Nitrogen enters and leaves a wafer pod through ports in its floor, and in each port this part seals against the load port's nozzle, holds a check valve and presses a filter into place. Measured up from the pod's underside, the port is a 38 mm bore from 4 to a shoulder at 15.7, where it narrows to 33; the filter, 37 across and 0.5 thick, lies against that shoulder, the valve is a 30 mm cylinder whose ends stand at 4.6 and 13.7, and the flat nozzle, 20 across, presses at 0 through a 40 mm hole. The gas comes at up to 15 mbar and 6.5 l/min, the part must pull out downward for replacement, and 80,000 a year are needed.

One elastic ring can make all four seals, so I mould it in TPE, with the parting line at the lower edge of the sealing bead's crest, 8 up, where the part is widest.

- *In the bore:* a bead 38.8 across gives 0.8 of interference. The body beside it is 36.4, which leaves the squeezed rubber room to bulge and lets the part pull out. A gate at the parting line would spoil this seal: right under the bead, its pad would stand 19.45 from the axis, 0.45 past the bore's wall, so the gate's scar would be pressed against the wall and could hold the bead off it. The gate is therefore on the floor's lower face, 2 up and beside the nose, which touches nothing. Its pad is 3 across and 0.5 high, so it ends 1.5 above the underside. This takes a pin gate, and so a three-plate mould or a hot runner.
- *On the valve:* a 29.2 bore grips the 30 mm cylinder, and a 2.6 thick floor carries it.
- *On the filter:* the top reaches 15.7 when free, 0.5 above the filter's lower face. It presses only on the filter's rim, as it is open to 33 there. The bore widens toward the top, so gas reaches the whole filter and the valve finds its way in.
- *On the nozzle:* a nose 21 across and 2 high ends flush with the underside, with a 12 mm passage.

CAD program (build123d, mm):

```python
"""Grommet. Sits on the port's purge nozzle and carries a valve. Its bead seals in the floor boss, its top on the filter's rim"""

from build123d import *

PORT_D = 38
PORT_BORE = 33
NOSE_D = 21
NOZZLE_BORE = 12
FILTER_Z = 15.2
FILTER_T = 0.5
PLENUM = 1.5
VALVE_D = 30
VALVE_H = 8.5
SEAT_RING = 0.6
GROMMET_FIT = 0.8
GROMMET_ROOM, GROMMET_BEAD_Z = 0.8, 8  # the grommet has room to bulge beside its bead
VALVE_Z = FILTER_Z - PLENUM - VALVE_H - SEAT_RING

body, bead, bore = PORT_D / 2 - GROMMET_ROOM, (PORT_D + GROMMET_FIT) / 2, (VALVE_D - GROMMET_FIT) / 2
z, top = GROMMET_BEAD_Z, FILTER_Z + FILTER_T
with BuildPart() as grommet:
    with BuildSketch(Plane.XZ):
        Polygon((NOZZLE_BORE / 2, 0), (NOSE_D / 2, 0), (NOSE_D / 2, 2), (body - 0.1, 2), (body, z - 1.5), (bead, z), (bead, z + 0.5), (body, z + 2.5), (body - 0.1, top),
                (PORT_BORE / 2, top), (bore + 0.1, top - 3), (bore, VALVE_Z), (NOZZLE_BORE / 2 - 0.1, VALVE_Z), align=None)
    revolve()
    with Locations(((NOSE_D / 2 + body) / 2, 0, 2)):  # gate pad, on the floor's lower face, clear of all seals
        Cylinder(1.5, 1)

result = grommet.part
```
